A stamping die cuts a rib out of each lever at its last station but one, and at the last the link that still holds the lever. One lower cutting block serves both. Positions are from the die's centre, heights from the plate under the block.

- The cutting face is at height 35. Strip: mild steel, 1.5 mm. Load: 100 kN. Life between sharpenings: 80,000 strokes or more.
- Rib punch: (−463, 20) (−458.5, −29) (−446.5, −27) (−451, 22). Link punch: (−544, 31) (−536, 2) (−525, 5) (−531, 34). Corner radii are 1.5.
- A 12 mm pilot enters at (−497, 42).
- The plate has M10 threads at (−490, −8) and (−436, 39), and holds 10 mm dowels at (−520, −17) and (−470, 42).
- Beyond y 55 the strip steps down 6 mm. Bent arms hang at y −66. At the last station but one, the arm's finger reaches back from there to y −36, between x −492 and −483 and between heights 18 and 33.
- Air at 6 bar comes up at (−512, −32) from a 6 mm hole, inside a seal seat 12 mm across. It must strike the freed lever's finger, which comes down to about (−593, −54) at height 24, and blow the lever toward −x.

We need one this year.

The block cuts and also blows the lever out. It is D2 at 60 HRC for the edges. Outline and the straight top of each opening are wire cut after hardening, in one holding, so the two cuts keep their places.

Each opening has 0.1 mm of clearance a side, 6.7% of the strip. It is straight for 5 mm, to allow regrinding, then widens by 1 mm a side to release the slug. The rear edge stops at y 55, where the strip begins to step down.

At the front a nose reaches out over the air hole. It covers the whole seal seat and stays clear of the hanging arms. A 6 mm riser inside it feeds a 3 mm jet at height 24, turned 15° toward the front so that it points at the finger. At 6 bar, 7.07 mm² × 0.6 N/mm² = 4.2 N. The nose's end face is square to the jet, so the air leaves straight.

Riser and jet are drilled before hardening, while a drill can still cut the steel. The wider part of each opening is milled from below before hardening too, as a wire can't cut a step.

CAD program (OpenSCAD, mm):

```openscad
// Parting die block.

$fn = 96;
eps = 0.01;

PRESS_FIT = 0.02;
PITCH = 108;
FIRST_STATION = 545;
CLEARANCE = 0.1;  // a side, 6.7% of the strip
EDGE_R = 1.5;  // corners of a cutting outline that give no radius of their own

function station(n) = FIRST_STATION - (n - 1) * PITCH;

// Points of station n, from the die's centre lines.
function at(n, points) = [for (p = points) [station(n) + p[0], p[1]]];

CENTRE_PILOT = [38, 42];
PILOT_D = 12;
PILOTS = at(11, [CENTRE_PILOT]);
RIB = at(11, [[72, 20], [76.5, -29], [88.5, -27], [84, 22]]);
LINK = at(12, [[99, 31], [107, 2], [118, 5], [112, 34]]);
SLUGS = [RIB, LINK];

JOGGLE_Y = 55;
DIE_T = 35;
DIE_LAND = 5;
DIE_RELIEF = 1.1;

AIR_AT = [-512, -32];
AIR_RISER_D = 6;
// its height in the block, its bearing, and its length from the riser
JET_D = 3;
JET_Z = 24;
JET_WAY = 195;
JET_L = 36;
JET_FACE = [-7, 8];  // the face round its mouth stands square to it, from so far on one side to so far on the other

function by_jet(out, across = 0) =
    let (c = cos(JET_WAY), s = sin(JET_WAY))
    [AIR_AT[0] + out * c - across * s, AIR_AT[1] + out * s + across * c];

JET_NOSE = [
    concat(by_jet(JET_L, JET_FACE[0]), EDGE_R),
    by_jet(JET_L, JET_FACE[1]),
    [-502, by_jet(JET_L, JET_FACE[1])[1]],
    [-502, -30, 6]
];

// The parting block stands back where the finger comes down past it.
OUTLINE = concat(
    [[-552, -30]],
    JET_NOSE,
    [[-474, -30, 6], [-474, -50], [-420, -50], [-420, JOGGLE_Y], [-552, JOGGLE_Y]]
);
SCREWS = [[-490, -8], [-436, 39]];  // M10
DOWELS = [[-520, -17], [-470, 42]];  // 10 mm
SCREW_D = 10;
SCREW_HOLE_D = 11;
SCREW_SEAT_D = 18;
DOWEL_D = 10;
SINK = 2;  // heads lie so far under the face
SEAT_R = 0.75;  // hardened steels have no sharp corner at the foot of a hole
DRILL_POINT = 140;

function unit(v) = v / norm(v);

// Points of the corner p between its neighbours a and b, rounded by r.
function corner(a, p, b, r) =
    r == 0 ? [p] :
    let (
        u = unit(a - p),
        v = unit(b - p),
        half = acos(u * v) / 2,
        centre = p + unit(u + v) * r / sin(half),
        start = p + u * r / tan(half) - centre,
        from = atan2(start[1], start[0]),
        sweep = -sign(cross(u, v)) * (180 - 2 * half),
        steps = ceil($fn * abs(sweep) / 360)
    )
    [for (i = [0 : steps]) centre + r * [cos(from + sweep * i / steps), sin(from + sweep * i / steps)]];

function xy(c) = [c[0], c[1]];

// The face inside corners [x, y] or [x, y, radius].
module profile(corners, radius = 0) {
    n = len(corners);
    polygon([
        for (i = [0 : n - 1])
            each corner(xy(corners[(i + n - 1) % n]), xy(corners[i]), xy(corners[(i + 1) % n]),
                        len(corners[i]) > 2 ? corners[i][2] : radius)
    ]);
}

module windows(outlines, grow, z0, z1) {
    for (o = outlines)
        translate([0, 0, z0])
            linear_extrude(z1 - z0)
                offset(delta = grow)
                    profile(o, EDGE_R);
}

module bores(places, d) {
    for (p = places)
        translate([p[0], p[1], -eps])
            cylinder(d = d, h = DIE_T + 2 * eps);
}

// Holes of a section in [radius, z].
module sunk(places, section) {
    for (p = places)
        translate(p)
            rotate_extrude()
                profile(section);
}

module seats(places, d, face, floor_z) {
    sunk(places, [[0, face + eps], [d / 2, face + eps], [d / 2, floor_z, SEAT_R], [0, floor_z]]);
}

module die_block() {
    difference() {
        linear_extrude(DIE_T)
            profile(OUTLINE);
        bores(SCREWS, SCREW_HOLE_D);
        seats(SCREWS, SCREW_SEAT_D, DIE_T, DIE_T - SCREW_D - SINK);
        bores(DOWELS, DOWEL_D + PRESS_FIT);
        bores(PILOTS, PILOT_D + 2 * CLEARANCE);
        windows(SLUGS, DIE_RELIEF, -eps, DIE_T - DIE_LAND);
        windows(SLUGS, CLEARANCE, -eps, DIE_T + eps);
    }
}

r = AIR_RISER_D / 2;
end = JET_Z + JET_D;

difference() {
    die_block();
    sunk([AIR_AT], [[0, -eps], [r, -eps], [r, end], [0, end + r / tan(DRILL_POINT / 2)]]);
    translate([AIR_AT[0], AIR_AT[1], JET_Z])
        rotate([0, 90, JET_WAY])
            cylinder(d = JET_D, h = JET_L + 1);
}
```
